The forearm of a robot arm can't be screwed directly to the roll joint that turns it, because its tube closes over the joint's screws. We need a connecting piece that goes on the joint first; the forearm then slips over it.

Datum: the joint's output face and axis, z away from the joint, in mm.

- Joint: spigot 20 across, 6 high. Twelve M3 threads on a 52 circle, first at 15°. A 3 mm pin, 4 proud, at 0° on that circle.
- Forearm: bore 75 across, with a shoulder at z = 14. Eight M4 screws come in radially at z = 9, at 20, 65, 115, 160, 205, 250, 290 and 335°.
- Leads leave through the spigot and need a loose turn 50 across. Their clip takes an M3 screw 26 from the axis at 180°.

It must pass 65 N m of torque and 40 N m of bending. Forty a year.

The piece has to offer its first screws from the open end and its second ones from the side. A shallow cup does that. It is turned from aluminium 6061-T6, then drilled, tapped from the rim and anodised.

The outside is 75 mm less 0.04, a close slip fit in the forearm, and the rim at 14 mm meets its shoulder. The 63 mm bore leaves the M3 heads 2.7 mm of room and clears the leads' loose turn. It also leaves a 6 mm wall, which gives each radial M4 one and a half diameters of thread. Their uneven spacing lets the forearm go on in one position only.

At 65 N m each M4 carries 65 / (8 × 0.0375) = 217 N across it, which is little. The 6 mm floor is held by friction: 12 × 3 kN × 0.15 × 26 mm = 140 N m, twice the torque. An M3 thread in the floor takes the clip.

CAD program (FreeCAD, mm):

```python
"""Roll cup. On the roll joint's output; the forearm slips over it and is screwed from outside."""

import math
import FreeCAD as App
import Part
from FreeCAD import Vector

SPIGOT_D = 20
SCREW_FLOOR, DOWEL, DOWEL_PLAY = 6, (3, 12), 0.05
OUT_PCD, OUT_SCREWS = 52, 12
ROLL_CUP, ROLL_SCREWS, ROLL_SCREW_Z, ROLL_CLIP = (63, 75, 14), (20, 65, 115, 160, 205, 250, 290, 335), 9, 180  # its screws stand unevenly, so that it fits one way
CLEAR = {3: 3.4, 4: 4.5, 5: 5.5, 6: 6.6, 8: 9, 10: 11}
Z = Vector(0, 0, 1)


def polar(r, angle):
    return r * math.cos(math.radians(angle)), r * math.sin(math.radians(angle))


def circle_of(d, count, first=0):
    return [polar(d / 2, first + k * 360 / count) for k in range(count)]


def broken(profile):
    """A turned profile of (r, z) or (r, z, chamfer) as plain corners."""
    points = []
    for before, corner, after in zip([profile[-1], *profile], profile, [*profile[1:], profile[0]]):
        here = Vector(corner[0], corner[1], 0)
        if len(corner) > 2:
            ends = [here + (Vector(p[0], p[1], 0) - here).normalize() * corner[2] for p in (before, after)]
        else:
            ends = [here]
        points += [(round(p.x, 4), round(p.y, 4)) for p in ends]
    return points


def turn(profile):
    """Revolves a profile of (r, z) or (r, z, chamfer)."""
    points = [Vector(r, 0, z) for r, z in broken(profile)]
    face = Part.Face(Part.makePolygon(points + points[:1]))
    return face.revolve(Vector(0, 0, 0), Z, 360)


def drill(points, way, d, depth):
    return [Part.makeCylinder(d / 2, depth, p, way) for p in points]


def at_z(points, z):
    return [Vector(x, y, z) for x, y in points]


def radially(angles, r, z):
    """Places on a round face about z, and the way out of it at each."""
    return [(Vector(*polar(r, angle), z), Vector(*polar(1, angle), 0)) for angle in angles]


def output_pad(thickness):
    """The screw holes and the dowel's hole by which a link sits on a joint's output."""
    holes = drill(at_z(circle_of(OUT_PCD, OUT_SCREWS, 180 / OUT_SCREWS), 0), Z, CLEAR[3], thickness)
    return holes + drill([Vector(OUT_PCD / 2, 0, 0)], Z, DOWEL[0] + DOWEL_PLAY, thickness)


ROLL_CUP_PROFILE = [(SPIGOT_D / 2, 0, 0.5), (ROLL_CUP[1] / 2 - 0.02, 0, 0.3), (ROLL_CUP[1] / 2 - 0.02, ROLL_CUP[2], 0.6), (ROLL_CUP[0] / 2, ROLL_CUP[2], 0.5), (ROLL_CUP[0] / 2, SCREW_FLOOR), (SPIGOT_D / 2, SCREW_FLOOR, 0.5)]
ROLL_CLIP_AT = polar(OUT_PCD / 2, ROLL_CLIP)

cup = turn(ROLL_CUP_PROFILE)
holes = output_pad(SCREW_FLOOR)
holes += drill(at_z([ROLL_CLIP_AT], 0), Z, 3, SCREW_FLOOR)
for at, out in radially(ROLL_SCREWS, ROLL_CUP[1] / 2, ROLL_SCREW_Z):
    holes += drill([at], -out, 4, (ROLL_CUP[1] - ROLL_CUP[0]) / 2 + 0.2)

result = cup.cut(holes).removeSplitter()
Part.show(result)
```
